Two spare plate adapters are stored on the floor of an instrument, under its moving stage. They must not slide into the stage's way when the instrument is carried or moved.

- Both adapters have the same footprint, 132.6 x 95 mm, with chamfered corners. They are 12.4 and 10.9 mm high at the rim, but only 6 and 4.5 mm at one short end, which is open. In the middle of each long side a notch 30 mm wide lowers the rim to 8 and 6.5 mm.
- Free floor: 155 mm across by 220 mm deep, flat anodised aluminium.
- The stage passes 16.8 mm above the floor.
- A user lifts the adapters out by hand, now and then.
- They must not rattle or be scratched.
- The instrument stays upright when carried; it need not hold them upside down.
- 100 instruments a year, each with one such holder for both adapters.

Only sideways movement has to be stopped, so a flat frame is enough: one piece of 4 mm sponge sheet with two windows, laser cut and glued to the floor. Sponge neither scratches nor rattles.

Each window is 133.6 x 96 mm, which gives an adapter 0.5 mm of play on every side, so it drops in and lifts out without dragging the foam along. The long sides lie across the instrument, one adapter behind the other. With 6 mm borders and a 6 mm bar between the windows the frame comes to 146 x 210 mm, inside the free floor.

The adapters stand on the floor itself, so the taller one ends at 12.4 mm and the stage clears it by more than 4 mm. At 4 mm the frame leaves at least 6.8 mm of each adapter's rim standing out for the fingers, except in the notches. The lower one stands out by only 2.5 mm there and by 0.5 mm at its open end, so the adapters are lifted by the rim beside the notches.

The model, in CadQuery:

```python
"""Nest. It keeps the two spare adapters out of the stage's way when the instrument is carried."""

import cadquery as cq


def about(middle, pitch, count=2):
    return [middle + pitch * (k - (count - 1) / 2) for k in range(count)]


FOOT_H = 8
BASE_T = 8
FLOOR = FOOT_H + BASE_T
PLATE = (85.48, 127.76, 14.35)
SEAT_HALF = [size / 2 + 0.25 for size in PLATE[:2]]  # ANSI/SLAS 1, with 0.25 of play a side
ADAPTER_X, ADAPTER_Y = about(0, 95), (-68.5, SEAT_HALF[1])  # an adapter's outline; its end at +y is open
SPARES = [
    cq.Location((166, y, FLOOR), (0, 0, 1), 90) for y in about(-125, 102)
]  # in a nest on the floor, below the stage's way
NEST, NEST_SIZE, NEST_T = cq.Location((168, -125, FLOOR)), (146, 210), 4


def slab(size, r, height):
    """A rectangle with round corners, from z = 0 up to height."""
    return cq.Workplane("XY").rect(*size).extrude(height).edges("|Z").fillet(r)


def span(xs, ys):
    """Size and middle of the rectangle between two x and two y."""
    return (xs[1] - xs[0], ys[1] - ys[0]), (sum(xs) / 2, sum(ys) / 2)


def inset(size, by):
    return size[0] - 2 * by, size[1] - 2 * by


size, at = span(ADAPTER_X, ADAPTER_Y)
nest = slab(NEST_SIZE, 4, NEST_T)
pocket = slab(inset(size, -0.5), 2, NEST_T).val()
for spare in SPARES:
    nest = nest.cut(cq.Workplane(obj=pocket.moved(NEST.inverse * spare * cq.Location((*at, 0)))))

result = nest
```
